When a small bolt cutter closes, an M3 screw standing out of one handle lands on the other, and this piece holds that screw in its handle, a steel channel with 2 mm walls and 8.2 mm over their outsides. Both walls have a dovetail notch open toward the other handle, 7 mm wide at the mouth, 8 mm at the floor and 1.4 mm deep; the screw stands square to the floor, pushes toward it with up to 1 kN, and is locked by a nut of 5.5 mm across flats that needs a flat seat. The piece must not shake loose, and 100,000 are made a year.

The push goes into the notch floors, so a plain block across both walls will do, and the fixing only has to keep it there. I blank it 7 mm wide from 3 mm S355, which gives the M3 thread one diameter of length and stands 1.6 mm proud of the walls.

Taken as a beam between the walls, with the hole at mid-span, it sees 1,000 × 6.2 / 4 over (7 − 3) × 3² / 6 = 6 mm³, about 260 MPa. That is under the yield of 355.

The soft steel also lets it be staked. A vee punch spreads each end into the notch's undercut, 0.5 mm a side, and leaves a lip 0.25 mm proud of the wall. The undercut stops it lifting out and the lips stop it sliding sideways. The nut, 6.4 mm over its corners, sits fully on the 7 × 8.2 mm face.

CAD program (OpenSCAD, mm):

```openscad
// Stop block.

$fn = 96;

JAW_T = 4;
SHEET = 2;
GAP = JAW_T + 0.2;  // inside the channel
WALL_Z = GAP / 2 + SHEET;
MOUTH = 7;
STOP_FACE = 5.4;
// the screw's block, and the like anvil without a hole that it lands on in the other handle, lie on the floor of a notch in both walls
BLOCK_W = 7;
BLOCK_T = 3;
// a vee punch spreads their ends into the notch and over it
UNDERCUT = 0.5;
STAKE_H = 0.25;
STAKE_VEE = 1.2;
DOVETAIL = [
    [-BLOCK_W / 2, STOP_FACE - MOUTH],
    [-BLOCK_W / 2 - UNDERCUT, -BLOCK_T],
    [BLOCK_W / 2 + UNDERCUT, -BLOCK_T],
    [BLOCK_W / 2, STOP_FACE - MOUTH]
];
DOVETAIL_R = 0.3;
SCREW_D = 3;
eps = 0.01;

// Only the lower corners are round.
module dovetail_profile() {
    hull() {
        offset(r = DOVETAIL_R) offset(delta = -DOVETAIL_R) polygon(DOVETAIL);
        polygon([DOVETAIL[0], [0, -BLOCK_T / 2 - DOVETAIL_R], DOVETAIL[3]]);
    }
}

module dovetail() {
    translate([0, SHEET - WALL_Z, 0])
        rotate([90, 0, 0])
            linear_extrude(height = SHEET + eps)
                dovetail_profile();
}

module stake() {
    width = BLOCK_W + 2 * UNDERCUT;
    translate([-width / 2, -WALL_Z - STAKE_H, -BLOCK_T])
        cube([width, STAKE_H, BLOCK_T]);
}

module vee() {
    translate([0, -WALL_Z - STAKE_H, -BLOCK_T / 2])
        rotate([0, 0, 45])
            cube([STAKE_VEE, STAKE_VEE, BLOCK_T + 2 * eps], center = true);
}

module half() {
    difference() {
        union() {
            translate([-BLOCK_W / 2, -WALL_Z - eps, -BLOCK_T])
                cube([BLOCK_W, WALL_Z + 2 * eps, BLOCK_T]);
            dovetail();
            stake();
        }
        vee();
    }
}

module stop_anvil() {
    half();
    mirror([0, 1, 0]) half();
}

difference() {
    stop_anvil();
    translate([0, 0, -BLOCK_T - eps])
        cylinder(d = SCREW_D, h = BLOCK_T + 2 * eps);  // M3
}
```
